Two battery modules stand side by side in our carrier, and sometimes only one is fitted. A flat bar across their tops at two places holds them down. I need the upright between the modules that carries each bar.

Zero is the top of the cross rib under the battery tray. The upright stands on that rib, through a 16.3 hole in the tray, which is 2 thick. The modules' tops are at 247.6. The bar, 6 thick, must come to rest at 251.6, so that its foam pad is squeezed to 4 and no more. The modules can stand up to 17.4 apart. They are lowered in by hand from above, beside the upright.

Allow for jolts of 2 g. With one 28 kg module in place, that lifts 275 N at each bar, about 42 mm to one side. The bar comes off at every battery change.

The bar has to stop on metal, or its screw would crush the pad and press on the battery case. So the post's length, 251.6, sets the gap, whether one module is fitted or two.

It is 16 mm bright mild steel bar, sawn, then faced, drilled and tapped at the tip, and welded upright at the tray. In the 17.4 mm gap it leaves 0.7 to each module and keeps them apart.

The tip tapers to 12 over the last 6 mm, so a module coming down slides past and doesn't land on an edge. An M8 thread 18 deep takes the bar's screw.

With a single module the jolt bends the tip by 275 x 42 = 11,600 Nmm. At its weakest section, 12 outside and 8 inside, that is 85 MPa, well within mild steel.

CAD program (FreeCAD, mm):

```python
"""Clamp post."""

import FreeCAD as App
import Part
from FreeCAD import Vector

FLOOR_T = 5
BELLY_Z = 44
FLOOR_Z = BELLY_Z + FLOOR_T
GASKET_GAP = 4
BATTERY = (380, 150, 243)
RIB_H = 25
TRAY_T = 2
PAD_T = 3
TRAY_Z = FLOOR_Z + RIB_H
BATTERY_Z = TRAY_Z + TRAY_T + PAD_T - 0.4
BATTERY_TOP = BATTERY_Z + BATTERY[2]
CLAMP_Z = BATTERY_TOP + GASKET_GAP
POST_D, POST_L, POST_TIP, POST_THREAD = 16, CLAMP_Z - TRAY_Z, (12, 6), 18

tip, taper = POST_TIP
post = Part.makeCylinder(POST_D / 2, POST_L - taper)
post = post.fuse(Part.makeCone(POST_D / 2, tip / 2, taper, Vector(0, 0, POST_L - taper))).removeSplitter()

down = Vector(0, 0, -1)
top = Vector(0, 0, POST_L)
post = post.cut(Part.makeCylinder(4, POST_THREAD, top, down))  # M8
post = post.cut(Part.makeCylinder(3.4, POST_THREAD + 5, top, down))

result = post
Part.show(result)
```
